Two of these hold a 0.98 kg instrument on a cable of 20 to 44 mm, one at each end face. The fitter pushes each down by thumb, with 50 N at most, and it must lock where it's left and keep at least 18 N on the cable after slipping back by up to 1.05 mm.

Heights are from the instrument's split plane. The cable lies on a floor at -13, so its top is at +7 to +31. Two guide slots, 9.4 x 4.0, are centred 26.7 either side of the middle; they run from 0 down to -9.6. In front of each, on the side away from the instrument, is a sprung pawl 4.2 wide with two teeth side by side, their flat undersides at -12 and -10.95, which reach 0.9 into the leg's outer face. The instrument's face is 0.4 behind the clamp. It must also accept a sealing wire. Indoors, 50 °C. That makes 40,000 a year.

I mould it in PA6 V0, flat on its back in a two-plate tool with all teeth on one face. Only its spring is a second piece, of steel.

The legs are 9 x 3.6 mm and stand 44.4 mm apart, which passes the largest cable. Each has a row of saw teeth at 2.1 mm, sunk between 1.4 mm rails. With the two staggered pawl teeth that locks every 1.05 mm. Slopes lead and square flanks hold.

A moulded spring can't hold the force. A nylon bow 2 mm thick between the legs, at an estimated 13.5 N/mm and with 2.5 mm of travel, keeps (2.5 - 1.05) x 13.5 = 20 N after the worst slip. That is when new: held bent at 50 °C, nylon loses about half its force within months, and the 10 N left is 8 N short of the need. A stiffer bow asks too much of the thumb.

So a straight strip of stainless spring steel 1.4310, 52 x 3.2 x 0.8 mm with rounded edges and a tensile strength of 1,500 MPa, spans the legs and presses on the cable. Its bearings are 48 mm apart, which makes it 48 x 185,000 x 0.137 / 48³ = 11 N/mm stiff. It gives by 3 mm, then meets the bridge, which takes the rest of the thumb's force. It keeps (3 - 1.05) x 11 = 21 N after the worst slip. At the full 3 mm it takes 33 N of the thumb's 50, which leaves 17 N for the clicks, and is stressed to 33 x 48 / 4 / 0.341 = 1,160 MPa. Steel hardly relaxes at 50 °C, and the 3 N to spare let the nylon and the sheath settle by 0.3 mm. The forces and the settling are still to be tested.

The strip's ends, narrowed to 2.4 mm over the last 2.3 mm, go into their seats from the front, and a hot tool closes the nylon over them. On an upright cable two clamps press at four places, and 4 x 18 x 0.2 = 14 N of friction holds the instrument's 9.6 N. The strip closes no loop round the cable, so no current is driven round it.

With no cable in, two lips land on the guides before the strip can. I ask the instrument's designer to add the strip to the assembly and to end the clamp's slide there, 1 mm below its drawn place. On the smallest cable the lips stay 1.8 mm clear.

The dished thumb shelf stands 12 mm out, and a 7 x 3.8 mm hole at its root takes the sealing wire.

The part in build123d (millimetres):

```python
"""Clamp. It lies on its back, z = 0, with its teeth up; y = 0 is level with the split."""

from math import radians, tan
from build123d import *

EDGE_R = 0.6
DRAFT = 1
PLAY = 0.2
TOUCH = 0.05
REACH = 60  # from the middle to well outside
CABLE_D = 44
CLAMP_T = 3.6
CLAMP_R = 0.5
CLAMP_TOP, CLAMP_EAVE, CLAMP_KNEE, KNEE_R, BRIDGE_Z, SLOT_R = 23, (25.2, 19), 13, 6, 1, 0.8
LEG_W, LEG_END, LEG_R, RAIL = 9, -54, 3, 1.4
LEG_IN = CABLE_D / 2 + PLAY
LEG_X = LEG_IN + LEG_W / 2
PITCH, TOOTH, TOOTH_RUN, TEETH, TEETH_ABOVE = 2.1, 1, 0.85, 22, 3
MOUTH_X = 20  # the lips beside the mouth land on the guides before the spring can
ROOM_X, ROOM_LOW, ROOM_TOP = 24, 2.5, 7  # the spring, a steel strip of 52 x 3.2 x 0.8, gives by 3 mm before it meets the bridge
SEAT_X, SEAT_LOW, SEAT_TOP, SEAT_BACK = 26.3, 2.6, 4, 0.5  # the strip's ends bear on the seats' tops, and are staked in from the front
SHELF_Z, SHELF_T, SHELF_END, SHELF_OUT, SHELF_BLEND, SHELF_TIPS = 12.2, 2.3, 7.4, 12, 1, ((27, 16.8), (28.7, 15))
SEAL_W, SEAL_H, SEAL_DEPTH = 7, 3.8, 10  # hole for a sealing wire
PAWL_Z = -12
SIDES = (1, -1)


def lean(height, angle=DRAFT):
    return height * tan(radians(angle))


def outline(points, crown=None, rounds=()):
    """A symmetric face through the points of its right half, closed by an arc through the crown; rounds: (point, radius)."""
    left = [(-x, y) for x, y in points if x]
    with BuildSketch() as face:
        if crown is None:
            Polygon(*points, *left[::-1], align=None)
        else:
            with BuildLine():
                sides = Polyline(*left[::-1], *points)
                ThreePointArc(sides @ 1, (0, crown), sides @ 0)
            make_face()
        for (x, y), radius in rounds:
            fillet([v for v in face.vertices() if abs(abs(v.X) - x) + abs(v.Y - y) < 0.01], radius)
    return face.sketch


def prism(section, plane, mode=Mode.ADD, length=2 * REACH):
    """Extrudes a face or a polygon evenly to both sides of a plane."""
    face = Face(Wire.make_polygon(section)) if isinstance(section, list) else section
    return extrude(plane * face, length / 2, both=True, mode=mode)


def shelf():
    """The dished thumb shelf, drafted from the plate to its rounded rim."""
    with BuildPart() as shell:
        for z, thin in ((CLAMP_T - 1, 0), (CLAMP_T + SHELF_OUT, lean(SHELF_OUT))):
            with BuildSketch(Plane.XY.offset(z)):
                with BuildLine():
                    arcs = [ThreePointArc((thin - x, y - s * thin), (0, middle - s * thin), (x - thin, y - s * thin))
                            for (x, y), middle, s in zip(SHELF_TIPS, (SHELF_Z, SHELF_Z - SHELF_T), SIDES)]
                    for end in (0, 1):
                        Line(arcs[0] @ end, arcs[1] @ end)
                make_face()
        loft()
        prism(outline([(LEG_X + LEG_W / 2, z) for z in (0, CLAMP_T + SHELF_END)], CLAMP_T + SHELF_OUT), Plane.XZ, Mode.INTERSECT)
        fillet(faces().sort_by(Axis.Z)[-1].edges(), EDGE_R)
    return shell.part


def seal_hole():
    with BuildPart() as hole:
        with BuildSketch(), Locations((0, SHELF_Z - SHELF_T / 2)):
            RectangleRounded(SEAL_W, SEAL_H, EDGE_R)
        extrude(amount=SEAL_DEPTH, taper=DRAFT)
    return hole.part


foot, knee = (LEG_X + LEG_W / 2, LEG_END), (LEG_X + LEG_W / 2, CLAMP_KNEE)
flanks = [(TEETH_ABOVE - k) * PITCH + PAWL_Z - TOUCH for k in range(TEETH)]
rack = [point for y in flanks for point in ((y, CLAMP_T - PLAY), (y - TOOTH_RUN, CLAMP_T - TOOTH), (y - PITCH, CLAMP_T - TOOTH))]
rack += [(LEG_END, CLAMP_T - TOOTH - PLAY), (LEG_END, CLAMP_T), (flanks[0], CLAMP_T)]
with BuildPart() as clamp:
    with BuildSketch():
        add(outline([foot, knee, CLAMP_EAVE], CLAMP_TOP, [(foot, LEG_R), (knee, KNEE_R)]))
        add(outline([(LEG_IN, LEG_END), (LEG_IN, BRIDGE_Z)]), mode=Mode.SUBTRACT)
        fillet([v for v in vertices() if abs(abs(v.X) - LEG_IN) + abs(v.Y - LEG_END) < 0.01], LEG_R)
        fillet([v for v in vertices() if abs(v.Y - BRIDGE_Z) < 0.01], SLOT_R)
    extrude(amount=CLAMP_T, taper=DRAFT)
    fillet(clamp.faces().sort_by(Axis.Z)[-1].edges(), CLAMP_R)
    # The mouth for the cable, the room in which the spring bends, and the seats for its ends
    for x, low, top, back in ((MOUTH_X, 0, SEAT_TOP, 0), (ROOM_X, ROOM_LOW, ROOM_TOP, 0), (SEAT_X, SEAT_LOW, SEAT_TOP, SEAT_BACK)):
        with BuildSketch(Plane.XY.offset(back)), Locations((0, (low + top) / 2)):
            Rectangle(2 * x, top - low)
        extrude(amount=CLAMP_T - back, taper=-DRAFT, mode=Mode.SUBTRACT)
    add(shelf())
    fillet(clamp.edges(Select.NEW).sort_by(SortBy.LENGTH)[-2:].sort_by(Axis.Y)[-1], SHELF_BLEND)
    add(seal_hole(), mode=Mode.SUBTRACT)
    for s in SIDES:  # saw teeth between two rails: the slopes lead, the square flanks lock
        prism(rack, Plane.YZ.offset(s * LEG_X), Mode.SUBTRACT, LEG_W - 2 * RAIL)

result = clamp.part
```
